This plate is the backbone of a small camera quadcopter; the rest is built up on it. The datum is the middle between the four motors, x sideways, y toward the tail, in mm.

- Arm and standoff screws, M2: (±21.5, ±12.75). Tail standoffs, M2: (±16, 46.5).
- Screw shared by the two arms of a side: (±19.2, 0), into a press nut for a 3.2 hole.
- Camera cage, M2: (±13.5, −56.6) and (±13.5, −48.6).
- Flight board, M2 on a 25.5 square centred at y −25.5. It gives off up to 5 W.
- Video transmitter, M1.6 on a 25.5 square centred at y 25.5. It gives off up to 8 W.
- Spare M2 positions: (±10, −28.6) and (±10, 30.6).
- Hard landing: 69 N upward on an arm, 56 mm outside its standoff screw. The arm's root lies under the plate and reaches 11.7 mm inside that screw.
- Outdoors, −10 to 40 °C. 1,500 a year.

The landing load sizes this plate. The arm levers against the plate's rim, about 3.9 mm outside the screw, with 69 × 67.9 / 15.6, or about 300 N. Counting only 5.2 mm of metal beside the hole, 2 mm of thickness gives 340 MPa. 7075-T6 yields at 503; a 6061 plate, at about 276, would not pass this sum.

All features go straight through, so the plate is milled from sheet with a 1.5 mm cutter, which passes the slit and the corners of the openings. The round holes are drilled, and the plate is then anodised. A laser would be quicker, but it tends to leave fine cracks in the edges of 7075, and the landing load bends this plate right beside a hole. The outline runs in hollow curves between round ears of 3.7 mm radius at the standoffs, which leaves metal where the screws are and little elsewhere.

Large windows under the board and the transmitter save mass and let air reach both. Four small triangular openings lie beside these windows, two to each. A bent slit, 1.6 mm wide, runs between each rear board screw and the arm root beside it. It leaves that screw on a springy tongue, so that bending at the root does not pass straight into the board.

The part in build123d (millimetres):

```python
"""Main plate."""

import math
from build123d import *

POST_X, POST_Y = 21.5, 12.75  # the four standoffs on the arm roots
TAIL_X, TAIL_Y = 16, 46.5  # the two at the tail
KEY_X = 19.2  # the screw that the two arms of a side share
STACK = 25.5  # standard square of flight boards and video units
BOARD_Y, VIDEO_Y = -25.5, 25.5
M2_CLEAR = 2.2
M16_CLEAR = 1.8
NUT_SHANK = 3.2
PLATE_T = 2
EAR_R = 3.7
MAIN_SIDE = [(15.2, -58.3, 2, 115), (POST_X, -POST_Y, EAR_R, 34), (POST_X, POST_Y, EAR_R, 108), (TAIL_X, TAIL_Y, EAR_R, 42)]
MAIN_NOSE_R = 110
BOARD_WINDOW = [(7.6, -50.3, 1), (7.6, -34, 1), (3.5, -22.5, 1)]
VIDEO_WINDOW = [(3.7, 22.5, 1), (9.6, 41.9, 1, 60)]
MAIN_VENT = [(12.4, 22.9, 0.9), (16.6, 22.9, 0.9), (15, 31.2, 0.9)]
SPARE_X, SPARE_Y = 10, (-28.6, 30.6)  # two pairs of holes, each 20 apart
SLIT_W, SLIT = 1.6, [(6, -15.3), (16.1, -16), (16.1, -6)]  # frees the board's rear screws on springy tongues
CAGE_X = 13.5
CAGE_FEET = (-56.6, -48.6)


def pair(x, y):
    return [(x, y), (-x, y)]


def square(y):
    return pair(STACK / 2, y - STACK / 2) + pair(STACK / 2, y + STACK / 2)


def outline(corners):
    """A face round corners (x, y, r, hollow) in anticlockwise order. A negative r is an inside corner; hollow joins a corner to the next by a concave arc."""
    corners = [(Vector(c[0], c[1]), c[2], c[3] if len(c) > 3 else 0) for c in corners]
    spans = []
    for (a, ra, hollow), (b, rb, _) in zip(corners, corners[1:] + corners[:1]):
        gap, way = (b - a).length, (b - a).normalized()
        out = Vector(way.Y, -way.X)
        if hollow:
            run = ((ra + hollow) ** 2 - (rb + hollow) ** 2 + gap**2) / (2 * gap)
            centre = a + way * run + out * math.sqrt((ra + hollow) ** 2 - run**2)
            na, nb = (centre - a).normalized(), (centre - b).normalized()
            edge = Edge.make_three_point_arc(a + na * ra, centre - (na + nb).normalized() * hollow, b + nb * rb)
        else:
            lean = (ra - rb) / gap
            na = nb = way * lean + out * math.sqrt(1 - lean**2)
            edge = Edge.make_line(a + na * ra, b + nb * rb)
        spans.append((edge, na, nb))
    edges = []
    for (centre, r, _), (_, _, enter), (edge, leave, _) in zip(corners, spans[-1:] + spans, spans):
        if r:
            edges.append(Edge.make_tangent_arc(centre + enter * r, Vector(-enter.Y, enter.X), centre + leave * r))
        edges.append(edge)
    return Face(Wire(edges))


def both_sides(side, nose=0):
    """The corners of the right side, nose to tail, and their mirror image."""
    hollows = [nose] + [c[3] if len(c) > 3 else 0 for c in side[:-1]]
    return side + [(-c[0], c[1], c[2], h) for c, h in zip(side, hollows)][::-1]


def flipped(corners, sx=1, sy=1):
    return [(sx * x, sy * y, r) for x, y, r in corners][:: sx * sy]


POSTS = pair(POST_X, -POST_Y) + pair(POST_X, POST_Y)
TAIL_POSTS = pair(TAIL_X, TAIL_Y)
KEYS = pair(KEY_X, 0)
CAGE_SCREWS = [p for y in CAGE_FEET for p in pair(CAGE_X, y)]

with BuildPart() as plate:
    with BuildSketch():
        add(outline(both_sides(MAIN_SIDE, MAIN_NOSE_R)))
        add([outline(both_sides(BOARD_WINDOW)), outline(both_sides(VIDEO_WINDOW))], mode=Mode.SUBTRACT)
        add([outline(flipped(MAIN_VENT, sx, sy)) for sx in (1, -1) for sy in (1, -1)], mode=Mode.SUBTRACT)
        start, (x, y), end = SLIT
        bend = (x - 2.6, y + 2.7)
        slit = [(*start, SLIT_W / 2), (*bend, 2.6 + SLIT_W / 2), (*end, SLIT_W / 2), (*bend, SLIT_W / 2 - 2.6)]
        add([outline(flipped(slit, s)) for s in (1, -1)], mode=Mode.SUBTRACT)
    extrude(amount=PLATE_T)
    with Locations(Plane.XY.offset(PLATE_T)):
        with Locations(POSTS + TAIL_POSTS + CAGE_SCREWS + square(BOARD_Y) + [p for y in SPARE_Y for p in pair(SPARE_X, y)]):
            Hole(M2_CLEAR / 2)
        with Locations(square(VIDEO_Y)):
            Hole(M16_CLEAR / 2)
        with Locations(KEYS):
            Hole(NUT_SHANK / 2)

result = plate.part
```
